In a robot's pivots, taper roller bearings sit on 60 mm pins. This part holds the inner ring in place: one M12 screw in the pin's end, with an 18 mm head 12 high, is tightened to 70 kN and must press on the ring's back face, which is flat from 60 to 74 mm diameter. The pin ends 1.5 mm below that face, so nothing supports the middle.

Taking the ring's face as zero, a closed cap leaves a space of 85 mm diameter and 22 mm height for part and screw head together. Grease fills it. With eight in each robot, 3,200 are needed a year.

The screw pulls at the centre and the ring supports only the rim, so this is a small round bridge and must be thick. I make it 70 mm in diameter, which covers 5 mm of the ring's face all round, and 18 mm thick.

A head standing on top would need 30 mm of height. So it is sunk in a 20 mm counterbore, 11 deep, and its top ends at 19 mm, 3 under the cap. The 7 mm left below the head shear at 70,000 / (π x 18 x 7) = 177 MPa. Bending across the middle averages about 190 MPa, but rises toward the bore and reaches about 490 MPa at its lower edge.

Pressure under the head decides the material: 70,000 N on the ring between 13.5 and 18 mm is 630 MPa, which would dent mild steel and lose the preload. Hence 42CrMo4, hardened and tempered, which yields at 650 MPa or more and so bears the bending at the bore too. It is turned from bar, bored and counterbored, parted off and faced.

The model, in CadQuery:

```python
"""Large washer."""

import cadquery as cq

CLEARANCE = {3: 3.4, 4: 4.5, 5: 5.5, 6: 6.6, 8: 9, 10: 11, 12: 13.5, 16: 17.5, 20: 22}
SINK = {5: 10, 6: 11, 8: 14, 10: 18, 12: 20, 16: 26, 20: 33}
LARGE = dict(ring=70)
END_WASHER, WASHER_SEAT = 18, 7  # its thickness, and what is left under the screw's sunk head; the screw is tightened to 70 kN


def end_washer(pivot):
    """It bridges the pin's end, so it is thick and hardened."""
    return (
        cq.Workplane("XY")
        .circle(pivot["ring"] / 2)
        .extrude(END_WASHER)
        .faces(">Z")
        .workplane()
        .cboreHole(CLEARANCE[12], SINK[12], END_WASHER - WASHER_SEAT)
    )


result = end_washer(LARGE)
```
